A parked solar cleaning robot is held against wind by sprung bolts. Each bolt unit is carried above a wheel-bearing housing by one plate, which also closes the housing's open side. 400 a year.

Heights are above the glass; x runs sideways from the housing's middle.

- Housing: 88 mm wide, from 15 to 97 high, its opening from 28 to 90. M4 threads at x = ±34, heights 23 and 89.
- Bolt unit: 36 mm wide, from 112 to 164 high, on the housing's side of the plate. M4 threads at x = ±11, heights 123 and 153.
- Keeper: a steel tongue 46 mm wide, from 103 to 106 high. It passes through the plate to the bolt and may arrive 8 mm off to either side and 3 mm up or down.
- Load: 340 N on the bolt at height 104.5, pulling square away from the housing.
- Grease must stay in, and dust and rain out.

One flat piece can do both jobs, so it is laser-cut from 5 mm 6061-T6, tumbled and anodised. It needs no bends.

The keeper passes through a 66 × 11 mm mouth, with 10 mm to spare at each side and 4 mm above and below. The mouth starts at height 99, above the housing's top, so the housing stays closed. The plate is laid on liquid gasket all round the opening, as bare metal on metal would let grease out and rain in.

Beside the mouth only two strips of 10 mm remain, and these are the weak section. The pull acts at the mouth's own mid-height, so its lever to the mouth's lower edge is just 5.5 mm. 340 × 5.5 = 1.9 N m on two 10 × 5 mm strips gives about 22 MPa.

The plate is 86 mm wide, 1 mm inside the housing at each side. Above the mouth, its corners taper to the bolt unit's 36 mm. Eight 4.5 mm holes take the M4 screws.

The part in FreeCAD (millimetres):

```python
"""Lock plate. The outer cover of a right housing; a keeper enters by its mouth. y is the height above the glass."""

import FreeCAD as App
import Part
from FreeCAD import Vector

AXLE_H = 60
CLEAR = {3: 3.4, 4: 4.5, 5: 5.5, 6: 6.6, 8: 9, 10: 10.5}  # clearance holes
HOUSING_L = 88
HOUSING_BOTTOM = 15
HOUSING_TOP = 97
HOUSING_MID = (HOUSING_TOP + HOUSING_BOTTOM) / 2 - AXLE_H
SIDE_SCREWS = (68, 66)
SIDE_INSET = 1
LOCK = (36, 36, 52)
LOCK_H = 112
LOCK_SCREWS = (22, 30)
LOCK_PLATE_T, LOCK_PLATE_TOP, LOCK_MOUTH = 5, 161, (66, 11)
CATCH_T = 3
CATCH_TOP = 106


def corners(width, length, x=0, y=0):
    return [(x + i * width / 2, y + j * length / 2) for i, j in ((1, 1), (-1, 1), (-1, -1), (1, -1))]


def upright_edges(shape):
    return [e for e in shape.Edges if abs(e.Vertexes[0].Z - e.Vertexes[-1].Z) > 1]


LOCK_PLATE_SCREWS = corners(*SIDE_SCREWS, 0, AXLE_H + HOUSING_MID)
LOCK_BODY_SCREWS = corners(*LOCK_SCREWS, 0, LOCK_H + LOCK[2] / 2)

bottom = HOUSING_BOTTOM + SIDE_INSET
side = HOUSING_L / 2 - SIDE_INSET
slope = (HOUSING_L - LOCK[1]) / 2 - SIDE_INSET
outline = Part.makePolygon([
    Vector(-side, bottom, 0),
    Vector(side, bottom, 0),
    Vector(side, LOCK_PLATE_TOP - slope, 0),
    Vector(side - slope, LOCK_PLATE_TOP, 0),
    Vector(slope - side, LOCK_PLATE_TOP, 0),
    Vector(-side, LOCK_PLATE_TOP - slope, 0),
    Vector(-side, bottom, 0),
])
plate = Part.Face(outline).extrude(Vector(0, 0, LOCK_PLATE_T))
plate = plate.makeFillet(2, upright_edges(plate))

mouth_w, mouth_h = LOCK_MOUTH
mouth = Part.makeBox(mouth_w, mouth_h, LOCK_PLATE_T + 2,
                     Vector(-mouth_w / 2, CATCH_TOP - CATCH_T / 2 - mouth_h / 2, -1))
mouth = mouth.makeFillet(3, upright_edges(mouth))
holes = [Part.makeCylinder(CLEAR[4] / 2, LOCK_PLATE_T + 2, Vector(x, y, -1))
         for x, y in LOCK_PLATE_SCREWS + LOCK_BODY_SCREWS]

result = plate.cut([mouth] + holes)
Part.show(result)
```
